- Lid over a float's aft electronics bay, and the panel through which every outside lead enters.
- Datum: centre of the opening, x aft, y to starboard.
- Seat: flat frame, 320 × 336 outside and 280 × 296 inside, with a 4 mm sealing cord on a line 290 × 306. Outside the cord's groove it has a solid land 12 mm wide.
- Fittings to pass: 17 connectors and a barometer, each with an M12 stem that has one flat 5.1 mm from its axis; one M20 test plug, which screws into a boss 36 across and 12 deep, welded under the lid.
- Eight of the connectors are elbows with 18 mm square bodies, whose couplings are turned by hand.
- On top: a tether housing on the centreline, from x -82 to 21, and a dome camera 128 across, over x 87, y 104. Both are screwed to pieces welded on the lid.
- 15 kPa from inside in the leak test. IP67.
- Yearly need: five.

This lid is a connector panel first. All openings are in one flat plate, so the fittings go in from above; one elbow sits under the camera, which comes off first.

- **Stem holes.** Eighteen holes of 12.2 mm, each with a flat 5.2 mm from its centre. The flat sets each elbow's heading and keeps every connector from turning in the plate.
- **Layout.** Nine spare sockets stand in two rows to port at 40 mm pitch. Most elbows stand to starboard at 38 mm, which leaves 20 mm between bodies for fingers, and 16 mm at the fore corner, where the coupling points forward. A 20.4 mm hole lets the test plug through to the thread in its boss.
- **Screws.** 23 M4, 9 mm from the edge and outside the cord. The starboard and aft rows stop short of the camera, so a driver reaches all of them. The test load is 290 × 306 × 0.015 = 1.3 kN, or 58 N each.
- **Plate.** 3 mm 6061-T6, 324 × 340, laser-cut; screw holes are drilled and countersunk in a jig.

The model, in build123d:

```python
"""Aft hatch, about the centre of the opening, with its top face at z = 0. The x of each connector, the barometer and
the test plug is written from the float's bow, 1000 more than from that centre."""

import math
from build123d import *

def sin(degrees):
    return math.sin(math.radians(degrees))


def cos(degrees):
    return math.cos(math.radians(degrees))


def corners_of(length, width, x=0, y=0):
    """The four corners of a rectangle about x, y."""
    return [(x + i * length / 2, y + j * width / 2) for i in (-1, 1) for j in (-1, 1)]


def row_of(count, pitch, middle=0):
    """Places evenly spaced along a line."""
    return [middle + (k - (count - 1) / 2) * pitch for k in range(count)]


SIDES = (-1, 1)  # port, starboard
HATCH_T, HATCH_W, HATCH_R, HATCH_EDGE = 3, 340, 35, 9
END_SCREWS, HATCH_HOLE_D, HATCH_SINK_D = (-114, -52, 52, 114), 5, 8.96
AFT_HATCH = dict(x=1000, length=324, port=row_of(6, 42), starboard=row_of(5, 39, -27), fore=END_SCREWS, aft=(-114, -52, 5, 62))
PORT_HOLE_D = 12.2
PORT_FLAT = 5.2
SPARE_PORTS = [(872 + 40 * k, y, 0) for y, count in ((-70, 4), (-116, 5)) for k in range(count)]  # x, y, heading
PORT_ROW_X, PORT_ROW_Y, PORT_PITCH, PORT_CORNER_X = 911, 134, 38, 877  # leaves room for fingers on both sides of each coupling
PORT_ROW = [(PORT_ROW_X + k * PORT_PITCH, PORT_ROW_Y, 270) for k in range(4)]
LIVE_PORTS = [(890, 0, 180), (1122, 88, 0), *PORT_ROW[:3], (PORT_CORNER_X, PORT_ROW_Y - PORT_PITCH, 220), (PORT_CORNER_X, PORT_ROW_Y, 180), PORT_ROW[3]]
TEST_PLUG, BAROMETER = (1068, -48), (1106, -52, 0)  # both stand clear of the tether plug's way
BOSS_THREAD = 20


def hatch_screws(hatch):
    """Screw centres about the hatch's middle: along the sides, across the ends and in the corners."""
    x, y, r = hatch["length"] / 2 - HATCH_EDGE, HATCH_W / 2 - HATCH_EDGE, HATCH_R - HATCH_EDGE
    sides = [(along, s * y) for s, edge in zip(SIDES, ("port", "starboard")) for along in hatch[edge]]
    ends = [(s * x, across) for s, edge in ((-1, "fore"), (1, "aft")) for across in hatch[edge]]
    return sides + ends + corners_of(2 * (x - r + r * cos(45)), 2 * (y - r + r * sin(45)))


def hatch_outline(hatch, inset=0):
    with BuildSketch() as sketch:
        RectangleRounded(hatch["length"] - 2 * inset, HATCH_W - 2 * inset, HATCH_R - inset)
    return sketch.sketch


def hatch_plate(hatch):
    with BuildPart() as plate:
        extrude(hatch_outline(hatch), amount=-HATCH_T)
        with Locations(hatch_screws(hatch)):
            CounterSinkHole(HATCH_HOLE_D / 2, HATCH_SINK_D / 2, HATCH_T, counter_sink_angle=90)
    return plate.part


with BuildSketch() as port:
    Circle(PORT_HOLE_D / 2)
    split(bisect_by=Plane.YZ.offset(-PORT_FLAT))
with BuildPart() as plate:
    add(hatch_plate(AFT_HATCH))
    with BuildSketch():
        with Locations((-AFT_HATCH["x"], 0)):
            with Locations([Location((x, y), heading) for x, y, heading in (*SPARE_PORTS, *LIVE_PORTS, BAROMETER)]):
                add(port.sketch)
            with Locations(TEST_PLUG):
                Circle(BOSS_THREAD / 2 + 0.2)
    extrude(amount=-HATCH_T, mode=Mode.SUBTRACT)

result = plate.part
```
